- The rear half of a toy cat's head: it closes the face, and clamps the head to the neck.
- Datum: the flat joint with the face; x sideways, y up from the head's underside, z forward.
- Face: its edge is 81 mm wide, from y 1.8 to 71.5, with ears up to y 82 and round side discs at (±37.8, 27). Each disc has a recess 13.6 mm across, and in it a bar 5 mm wide that reaches 3.6 mm behind the joint. It has four bosses with 2.1 mm pilots for 2.6 × 8 screws. Two end at the joint, at (±17.8, 61); two end 10 mm in front of it, at (±18.5, 13).
- Neck post: 11 mm across, enters from below on the joint, leaning 5.5 degrees. It bears a wedge 18.4 wide, 16 deep and 3.4 thick at the middle, 5.3 mm up.
- Body: its neck, 29.5 mm across, ends square to the post and 0.3 mm below the head, which turns above it.
- Load: 0.34 N m, when a child twists the head.
- Seen from all sides but the front. 100,000 a year.

This half has to be smooth outside and deep inside. I mould it in ABS like the face, so that gloss and colour match, with a 1.5 mm wall; the floor round the neck, parts of the ears' backs and the rims of the side discs are thicker, 2 to 3 mm. The rims may sink a little, so they must be looked at on the first mouldings. The dome is 42.3 mm deep and is drawn straight back, and the backs of the ears swell out of it without an undercut.

The screws are only 8 mm long, so each head must sit near the joint. Four wells, 5.3 mm across and widening outward, lead the screwdriver through the dome to a floor 1.5 mm thick. The lower two run on 10 mm past the joint to meet the face's bosses. All the screw heads lie sunk, and show only from behind.

Two ribs at x ±7.4, notched for the wedge, close round it from behind with 0.05 mm to spare. The neck is held by the same four screws and needs no fixing of its own. Half of the neck's hole and half of each side disc's recess complete the joint.

The ribs, these two and the one that joins each well to the wall, are thin for the sake of the gloss: 0.65 mm at the free edge, with 0.25 degrees of draft. They reach at most 0.9 mm at the dome, six tenths of its wall, which is the usual limit for ABS. Ribs of 1.2 mm with 0.6 degrees would grow to 1.8 mm, and the dome would sink over them. A faint line may still show, so the dome too must be looked at on the first mouldings. A twist of 0.34 N m presses the wedge on a rib with 23 N, or some 20 MPa, about half of what ABS bears.

The model, in build123d:

```python
"""Head back."""

import math
from functools import cache
from build123d import *

HEAD_PITCH = 5.5  # the head's seam leans back from the neck's axis
WALL = 1.5  # of both halves of the head
THIN, THIN_DRAFT = 0.65, 0.25  # this half's ribs, at their free edge, and their draft; the glossy dome would sink over thicker ones
RIB, FACE_RIB = 1.3, 1.1  # thinner behind the glossy face, which would sink
RELIEF_D, RELIEF_WALL = 8.4, 1.1  # round a boss, such a face is thinned from behind
DRAFT = 1
RIB_DRAFT = 0.6
PILOT, CLEAR, BOSS_D, WELL_D, WELL_FLOOR = 2.1, 2.9, 5.2, 5.3, 1.5
HEAD_CHIN, HEAD_CROWN, HEAD_HALF = 1.8, 71.5, 40.5
HEAD_FULLNESS = (2, 2.5)
HEAD_ENDS = {1: (38.3, 29, (2.15, 2.3, 2)), -1: (42.3, 32, (2.05, 2.3, 2))}  # face and back: depth, height of the tip, fullness above, below and across
HEAD_STATIONS = 12
HEAD_COLLAR_D = 30.5
EAR = [(2.5, 66, 4), (16, 79.3, 25), (33.7, 83, 7.5), (38, 66, 35), (36.3, 48, 4), (18, 50, 4)]
EAR_FRONT, EAR_EDGE, EAR_FLOOR, EAR_BACK, EAR_ROOT, EAR_BLEND = 5.5, 3, 2.8, 21, (22, 56), 2.5
EAR_HOLLOW = [(12.5, 69), (22, 74.6), (29.8, 77.3), (32, 68), (31.8, 57)]
DISC_AT, DISC_DROOP = (37.8, 27), 11
DISC_PROFILE = [(13.8, -6), (13.8, 2), (13, 2.9), (11.6, 2.9), (11.2, 5), (8.6, 8), (7.6, 8.3)]  # radius, height
DISC_RECESS_D = 13.6
DISC_RECESS_FLOOR = 6
HEAD_SCREWS = [((17.8, 61), 0), ((18.5, 13), 10)]  # each side: place, and where the bosses meet
NECK_TUBE_D = 11
NECK_KEY, NECK_KEY_AT, NECK_KEY_RIB_X = (16, 18.4, 3.4, 1.6), 5.3, 7.4  # length, width, thickness at the middle and at the ends


def sin(angle):
    return math.sin(math.radians(angle))


def cos(angle):
    return math.cos(math.radians(angle))


def tan(angle):
    return math.tan(math.radians(angle))


def polar(radius, angle, centre=(0, 0)):
    return centre[0] + radius * cos(angle), centre[1] + radius * sin(angle)


def bearing(a, b):
    return math.degrees(math.atan2(b[1] - a[1], b[0] - a[0]))


def rod(d, z0, z1, at=(0, 0), draft=0):
    """A round along z, d across at z0, narrowing by draft toward z1."""
    plane, length = Plane((*at, z0), x_dir=(cos(37), sin(37), 0), z_dir=(0, 0, z1 - z0)), abs(z1 - z0)
    return Solid.make_cone(d / 2, d / 2 - length * tan(draft), length, plane) if draft else Solid.make_cylinder(d / 2, length, plane)


def block(xs, ys, zs):
    return Solid.make_box(*(abs(b - a) for a, b in (xs, ys, zs)), Plane((min(xs), min(ys), min(zs))))


def outline(corners, inset=0):
    """A flat polygon; a corner's third number is its radius. inset moves every side inward."""
    points = [Vector(*c[:2]) for c in corners]
    hand = math.copysign(1, sum(a.cross(b).Z for a, b in zip(points, points[1:] + points[:1])))
    runs = []
    for k, corner in enumerate(corners):
        come, go = (points[k] - points[k - 1]).normalized(), (points[(k + 1) % len(points)] - points[k]).normalized()
        tip = points[k] + Vector(0, 0, hand).cross(come + go) * (inset / (1 + come.dot(go)))
        radius = sum(corner[2:]) and corner[2] - inset * math.copysign(1, hand * come.cross(go).Z)
        half = come.get_angle(go) / 2
        runs.append([tip - come * radius * tan(half), tip + (go - come).normalized() * radius * (1 / cos(half) - 1), tip + go * radius * tan(half)] if radius > 0 else [tip])
    edges = []
    for run, following in zip(runs, runs[1:] + runs[:1]):
        edges += [Edge.make_three_point_arc(*run)] if len(run) > 1 else []
        edges.append(Edge.make_line(run[-1], following[0]))
    return Face(Wire(edges))


def prism(corners, z0, z1, draft=0, inset=0):
    """The polygon drawn from z0 to z1, narrowing by draft."""
    face = outline(corners, inset).moved(Pos(0, 0, z0))
    if not draft:
        return Solid.extrude(face, (0, 0, z1 - z0))
    return Solid.make_loft([face.outer_wire(), outline(corners, inset + abs(z1 - z0) * tan(draft)).outer_wire().moved(Pos(0, 0, z1))], ruled=True)


def rib(a, b, z0, z1, thick=RIB, draft=RIB_DRAFT):
    """A wall from a to b in plan, thick at its free edge z0 and growing toward its root z1."""
    side = bearing(a, b) + 90
    return prism([polar(thick / 2, side, a), polar(thick / 2, side, b), polar(-thick / 2, side, b), polar(-thick / 2, side, a)], z0, z1, -draft)


def turned(profile):
    """A polygon of (radius, z) revolved about z."""
    return Solid.revolve(Plane((0, 0, 0), x_dir=(cos(37), sin(37), 0), z_dir=(sin(37), -cos(37), 0)) * outline(profile), 360, Axis.Z)


def oval(half, low, high, fullness, start=0):
    """A closed section, 2 x half wide from low to high; fullness (above, below) 2 is an ellipse."""
    points = []
    for angle in (start + 22.5 * k for k in range(16)):
        n = fullness[sin(angle) < 0]
        reach = (abs(cos(angle)) ** n + abs(sin(angle)) ** n) ** (-1 / n)
        points.append(Vector(half * reach * cos(angle), (low + high) / 2 + (high - low) / 2 * reach * sin(angle)))
    return Wire([Edge.make_spline(points, periodic=True, parameters=list(range(17)))])


def spoke(centre, angle, distance=0):
    """The plane square to a line in x and y that leaves centre at angle; its own y points to -z, the back of the head."""
    return Plane((*polar(distance, angle, centre), 0), x_dir=(sin(angle), -cos(angle), 0), z_dir=(cos(angle), sin(angle), 0))


PLAN_VIEW = Plane((0, 0, 0), x_dir=(1, 0, 0), z_dir=(0, 1, 0))


def blend(builder, radius):
    """Rounds the crease that the last feature left, up to the seam."""
    fillet([e for e in builder.edges(Select.NEW) if e.geom_type == GeomType.BSPLINE and e.bounding_box().size.Z > 0.01], radius)


@cache
def head_hull(end, inset):
    """The face (end 1) or the back of the head (-1), from 5 to 6 beyond the seam, on the other half's side, to its tip."""
    depth, tip, fullness = HEAD_ENDS[end]
    sections = []
    for k in range(-1, HEAD_STATIONS):
        along = sin(88.5 * k / (HEAD_STATIONS - 1))
        above, below, across = ((1 - abs(along) ** n) ** (1 / n) for n in fullness)
        section = oval((HEAD_HALF - inset) * across, tip - (tip - HEAD_CHIN - inset) * below, tip + (HEAD_CROWN - inset - tip) * above, HEAD_FULLNESS, 90)
        sections.append(section.moved(Pos(0, 0, end * (depth - inset) * along)))
    return Solid.make_loft(sections)


def both_sides(part):
    return [part, part.mirror(Plane.YZ)]


def ear(end, inset):
    if end < 0:  # its back swells out of the head
        sections = []
        for along in (-0.1, 0.15, 0.4, 0.6, 0.8, 0.95):
            size = 1 - 0.12 * along - 0.85 * along * abs(along)
            shape = [(EAR_ROOT[0] + (x - EAR_ROOT[0]) * size, EAR_ROOT[1] + (y - EAR_ROOT[1]) * size, r * size) for x, y, r in EAR]
            sections.append(outline(shape, inset * size).outer_wire().moved(Pos(0, 0, -along * (EAR_BACK - 1.9 * inset))))
        return Solid.make_loft(sections)
    if inset:
        return prism(EAR, -2, EAR_FLOOR - 0.7 * inset, inset=inset)
    with BuildPart() as rim:
        extrude(outline(EAR).moved(Pos(0, 0, -2)), EAR_FRONT + 2, dir=(0, 0, 1))
        fillet(rim.edges().group_by(Axis.Z)[-1], EAR_EDGE)
        add(ear_leaf(EAR_HOLLOW + [(20, 60)], EAR_FLOOR, EAR_FRONT + 1), mode=Mode.SUBTRACT)
    return rim.part


def ear_leaf(points, z0, z1):
    """A triangle with curved sides: corner, middle of a side, corner, and so on."""
    p = [Vector(*q, z0) for q in points + points[:1]]
    return Solid.extrude(Face(Wire([Edge.make_three_point_arc(*p[k:k + 3]) for k in (0, 2, 4)])), (0, 0, z1 - z0))


DISC_PLANE = spoke(DISC_AT, -DISC_DROOP)
HEAD_NECK = Plane((0, 0, 0), x_dir=(0, sin(HEAD_PITCH), -cos(HEAD_PITCH)), z_dir=(0, cos(HEAD_PITCH), sin(HEAD_PITCH)))  # the neck's axis in the head


def side_disc(end, inset):
    (radius, root), top, place = DISC_PROFILE[0], DISC_PROFILE[-1][1], DISC_PLANE.location * Rot(end * DRAFT, 0, 0)
    if inset:
        floor = DISC_RECESS_FLOOR - inset
        return place * turned([(0, root), (radius - inset, root), (radius - inset, 0.5), (DISC_PROFILE[4][0] - inset - 0.3, 1.5), (DISC_PROFILE[4][0] - inset - 0.5, floor), (0, floor)])
    return place * turned([(0, root), *DISC_PROFILE[:4], (*DISC_PROFILE[4], 4), (*DISC_PROFILE[5], 1.5), DISC_PROFILE[6], (0, top)])


def disc_recess(end):
    """Its floor falls toward the seam, for draft."""
    return DISC_PLANE * Pos(0, 0, DISC_RECESS_FLOOR) * Rot(-end * DRAFT, 0, 0) * rod(DISC_RECESS_D, 0, 6, draft=-8)


@cache
def head_form(end, inset):
    half = block((-60, 60), (-10, 100), (-end * bool(inset), end * 60))
    with BuildPart() as form:
        add(head_hull(end, inset) & half)
        add(both_sides(ear(end, inset) & half))
        if inset:
            floor, radius = 1.3 + inset * (0.8 - 0.25 * end), HEAD_COLLAR_D / 2 - inset - 0.5
            add(PLAN_VIEW * turned([(0, floor), (2, floor), (radius, floor + 0.3), (radius, 12), (0, 12)]) & half)
        else:
            blend(form, EAR_BLEND)
            add(HEAD_NECK * rod(HEAD_COLLAR_D, 0, 10) & half)
        add(both_sides(side_disc(end, inset) & half))
    return form.part


def boss(at, z0, z1, d=BOSS_D, bore=PILOT):
    """A screw boss, d across at its free end z0."""
    return rod(d, z0, z1, at, -RIB_DRAFT) - rod(bore, z0, z1, at, RIB_DRAFT)


def well_post(at, z0, z1):
    return rod(WELL_D + 2 * RIB, z0, z1, at, -RIB_DRAFT)


def well(at, z0, z1, hole=CLEAR):
    """The screw's hole from z0, and the well for its head out to z1."""
    way = math.copysign(1, z1 - z0)
    return rod(hole, z0 - way, z0 + way * 2 * WELL_FLOOR, at) + rod(WELL_D, z0 + way * WELL_FLOOR, z1, at, -RIB_DRAFT)


def relief(at, hull):
    """What is taken out of a glossy wall round a boss, up to hull."""
    return rod(RELIEF_D, 0, 45, at, RIB_DRAFT) & hull


HEAD_SCREW_PLACES = [((side * x, y), joint) for (x, y), joint in HEAD_SCREWS for side in (1, -1)]


def neck_key(grow=0):
    """The wedge on top of the neck post, about the neck's axis and up from the head's underside."""
    length, width, middle, ends = NECK_KEY
    half = [(-length / 2, ends / 2), (0, middle / 2), (length / 2, ends / 2)]
    return Plane.XZ * prism([(x, NECK_KEY_AT + y) for x, y in half] + [(x, NECK_KEY_AT - y) for x, y in half[::-1]], -width / 2 - grow, width / 2 + grow, inset=-grow)


def head_room(end):
    """The hollow of one shell, with the two notched ribs that grip the neck post."""
    with BuildPart() as room:
        add(head_form(end, WALL))
        if end > 0:  # behind the face's cheeks, at its two lower bosses
            add([relief(at, head_hull(1, RELIEF_WALL)) for at, joint in HEAD_SCREW_PLACES if joint])
        add([rib((x, -2), (x, NECK_KEY_AT + 4.5), 0, end * 35, THIN, THIN_DRAFT) - HEAD_NECK * neck_key(0.05) for x in (-NECK_KEY_RIB_X, NECK_KEY_RIB_X)], mode=Mode.SUBTRACT)
        for at, joint in HEAD_SCREW_PLACES:
            out = bearing((0, HEAD_CROWN / 2), at)
            add(boss(at, joint, 45) if end > 0 else well_post(at, joint, -45), mode=Mode.SUBTRACT)
            add(rib(polar(2, out, at), polar(14, out, at), max(end * joint, 0) * end + end, end * 45, *((FACE_RIB, RIB_DRAFT) if end > 0 else (THIN, THIN_DRAFT))), mode=Mode.SUBTRACT)
    return room.part


def neck_hole():
    return HEAD_NECK * rod(NECK_TUBE_D + 0.1, -2, NECK_KEY_AT)


with BuildPart() as back:
    add(head_form(-1, 0))
    add([well_post(at, joint, -0.5) for at, joint in HEAD_SCREW_PLACES if joint])
    add(head_room(-1), mode=Mode.SUBTRACT)
    add([well(at, joint, -45) for at, joint in HEAD_SCREW_PLACES], mode=Mode.SUBTRACT)
    add([neck_hole(), *both_sides(disc_recess(-1))], mode=Mode.SUBTRACT)

result = back.part
```
